Ten feet carry the steel bed of a robot track, and we build 300 tracks a year, so 3,000 feet. Take y from the track's centreline and x from the foot's middle. The bed's beam is 150 mm wide, from y = 215 to 365, and its underside is 22.5 mm above a floor pad. The pad has M16 threads at x = ±70, y = 413. Slotted shims, 75 mm square, go round those two screws and carry the load once the bed is level, so leave at least 2 mm for them. The fitter must be able to raise and lower the bed at each foot. Floor anchors at x = ±105, y = 165 and 467 need 25 mm clear all round. The worst foot takes 15 kN down and 2 kN up. Shop floor, oily.

The load comes down the beam but leaves through shims outside it, so this plate is a short cantilever. From the beam's edge at 365 to the screw line at 413 is 48 mm. With 15 kN on a section 220 × 20 mm, the stress is 15,000 × 48 / (220 × 20² / 6) = 49 MPa, which plain S235 takes easily. The 20 mm leaves 2.5 mm for shims.

The plate runs from y = 200 to 435. That gives a 15 mm ledge for the inner weld and stays clear of the anchors. Between the two 17.5 mm clamp holes sits an M20 thread for a jack screw, which presses on the pad while the fitter slides shims in from the sides.

The outline is laser-cut. The holes are drilled and tapped after the foot is welded on, so welding can't pull them out of line with the pad.

The model, in build123d:

```python
"""Foot plate."""

from functools import cache
from typing import NamedTuple
from build123d import *

PAD_T = 20
FOOT_L, FOOT_Y, FOOT_T = 220, (200, 435), 20
JACK_Y, CLAMP_X = 413, 70
STOCK = 3  # left on faces and bores that are machined
EDGE_BREAK = 0.5
PITCH = {3: 0.5, 4: 0.7, 5: 0.8, 6: 1, 8: 1.25, 10: 1.5, 12: 1.75, 16: 2, 20: 2.5}
CLEARANCE = {3: 3.4, 4: 4.5, 5: 5.5, 6: 6.6, 8: 9, 10: 11, 12: 13.5, 16: 17.5, 20: 22}
COUNTERBORE = {6: 11, 8: 15, 10: 18, 12: 20}
CUT = Mode.SUBTRACT
STANDING = (Align.CENTER, Align.CENTER, Align.MIN)


def disc(d, z0, z1, on=Plane.XY, at=((0, 0),), mode=Mode.ADD):
    """Cylinders between two heights over a plane."""
    with Locations(*[on.location * Pos(x, y, min(z0, z1)) for x, y in at]):
        Cylinder(d / 2, abs(z1 - z0), align=STANDING, mode=mode)


def block(x0, x1, y0, y1, z0, z1, r=0, on=Plane.XY, mode=Mode.ADD, taper=0):
    """A box between its faces; r rounds its upright edges, up to a slot. With taper it narrows from z0 to z1."""
    w, h = abs(x1 - x0), abs(y1 - y0)
    with BuildSketch(on.offset(z0)) as plan:
        with Locations(((x0 + x1) / 2, (y0 + y1) / 2)):
            if not r:
                Rectangle(w, h)
            elif 2 * r < min(w, h):
                RectangleRounded(w, h, r)
            elif w == h:
                Circle(r)
            else:
                SlotOverall(max(w, h), min(w, h), rotation=0 if w > h else 90)
    extrude(plan.sketch, z1 - z0, dir=on.z_dir, taper=taper, mode=mode)


def outline(points, on=Plane.XY):
    """A sketch through corners (x, y), or (x, y, radius) where they are rounded."""
    with BuildSketch(on) as plan:
        with BuildLine():
            Polyline(*[p[:2] for p in points], close=True)
        make_face()
        for p in points:
            if len(p) > 2:
                fillet(plan.vertices().sort_by_distance((*p[:2], 0))[0], p[2])
    return plan.sketch


def prism(points, z0, z1, on=Plane.XY, mode=Mode.ADD, taper=0):
    extrude(outline(points, on.offset(z0)), z1 - z0, dir=on.z_dir, taper=taper, mode=mode)


def turned(profile, on=Plane.XY, mode=Mode.ADD):
    """A profile of (radius, height) revolved about the plane's normal."""
    revolve(outline(profile, Plane(on.origin, on.x_dir, -on.y_dir)), Axis(on.origin, on.z_dir), mode=mode)


def shifted(plane, x=0, y=0):
    return Plane(plane.from_local_coords((x, y)), plane.x_dir, plane.z_dir)


class Holes(NamedTuple):
    """Holes that go into a face. The plane looks out of the metal."""
    face: Plane
    at: list
    d: float
    depth: float
    kind: str = "drill"  # or "tap", "ream"
    blind: bool = False
    sink: float = 0  # depth of a counterbore
    sink_d: float = 0
    pitch: float = 0
    cone: float = 0  # diameter of a countersink

    def seats(self, place=Location()):
        return [place * self.face.location * Pos(x, y, -self.sink) for x, y in self.at]

    def threads(self):
        return [{"male": False, "d": self.d, "pitch": self.pitch, "from": list(self.face.from_local_coords((x, y, 0))), "to": list(self.face.from_local_coords((x, y, -self.depth)))} for x, y in self.at]


def clear(face, at, m, depth, sink=0):
    return Holes(face, at, CLEARANCE[m], depth, sink=sink, sink_d=COUNTERBORE[m] if sink else 0)


def tapped(face, at, m, depth=0, through=0, pitch=0):
    return Holes(face, at, m, through or depth or 2 * m, "tap", not through, pitch=pitch or PITCH[m])


class Pocket(NamedTuple):
    """A milled recess with round corners, from its mouth down. kind: "solid", "cored" (cast with STOCK), or "face" (a raised face, milled over)."""
    face: Plane
    w: float
    h: float
    r: float
    depth: float
    kind: str
    band: float  # how far the floor reaches in from the wall
    fit: bool = False  # H7, with a lead-in


class BackFace(NamedTuple):
    """The seat for screw heads behind a flange, which a disc cutter reaches from the side. The plane looks into the flange."""
    face: Plane
    inner: float
    outer: float
    width: float


class Rim(NamedTuple):
    """The edge of a face, which a chamfer mill breaks. The plane looks out of the metal."""
    face: Plane
    contour: list | float  # corners, or a diameter
    inside: bool = False  # the mouth of a bore
    gap: float = 0  # degrees that a round one leaves out to each side of +X


def break_edge(rim):
    face, size = rim.face, EDGE_BREAK
    if isinstance(rim.contour, list):
        with BuildPart() as burr:
            extrude(Face(outline(rim.contour).wire().offset_2d(size / 2)), size, dir=(0, 0, -1))
            prism(rim.contour, -size, size, mode=CUT, taper=45)
        add(face.location * burr.part, mode=CUT)
        return
    r, into = rim.contour / 2, size if rim.inside else -size
    start = Plane(face.location * Rot(0, 0, rim.gap) * Rot(90, 0, 0))
    revolve(outline([(r + into, 0), (r - into / 2, 0), (r - into / 2, -1.5 * size)], start), Axis(face.origin, face.z_dir), 360 - 2 * rim.gap, mode=CUT)


def machine(*features):
    """Takes holes, pockets and edge breaks out of the piece that is being built."""
    for f in features:
        if isinstance(f, Rim):
            break_edge(f)
            continue
        if isinstance(f, BackFace):
            turned([(f.inner / 2, 0), (f.outer / 2, 0), (f.outer / 2, -f.width), (f.inner / 2, -f.width)], f.face, CUT)
            continue
        if isinstance(f, Pocket):
            block(-f.w / 2, f.w / 2, -f.h / 2, f.h / 2, -f.depth, STOCK + 1 if f.kind == "cored" else 0, f.r, f.face, CUT)
            if f.fit:
                turned([(0, 0), (f.r + 0.6, 0), (f.r - 0.4, -1), (0, -1)], f.face, CUT)
            continue
        disc(f.d, -f.depth - (0 if f.blind else 0.5), 0, f.face, f.at, CUT)
        if f.sink:
            disc(f.sink_d, -f.sink, 0, f.face, f.at, CUT)
        for x, y in f.at if f.cone else ():
            turned([(0, 0), (f.cone / 2, 0), (0, -f.cone / 2)], shifted(f.face, x, y), CUT)
        if f.kind == "tap" and f.blind:
            disc(f.d - f.pitch, -f.depth - 3 * f.pitch, 0, f.face, f.at, CUT)


TOP = Plane.XY
PAD_THREADS = tapped(TOP.offset(PAD_T), [(-CLAMP_X, JACK_Y), (CLAMP_X, JACK_Y)], 16, through=PAD_T)
FOOT_JACK = tapped(TOP.offset(FOOT_T), [(0, JACK_Y)], 20, through=FOOT_T)
FOOT_CLAMPS = clear(TOP.offset(FOOT_T), PAD_THREADS.at, 16, FOOT_T)


def rectangle(x0, x1, y0, y1, r=0):
    return [(x, y, r) if r else (x, y) for x, y in ((x0, y0), (x1, y0), (x1, y1), (x0, y1))]


FOOT = rectangle(-FOOT_L / 2, FOOT_L / 2, *FOOT_Y, 8)


@cache
def make_foot_plate():
    with BuildPart() as foot:
        prism(FOOT, 0, FOOT_T)
        machine(FOOT_JACK, FOOT_CLAMPS)
    return foot.part


result = make_foot_plate()
```
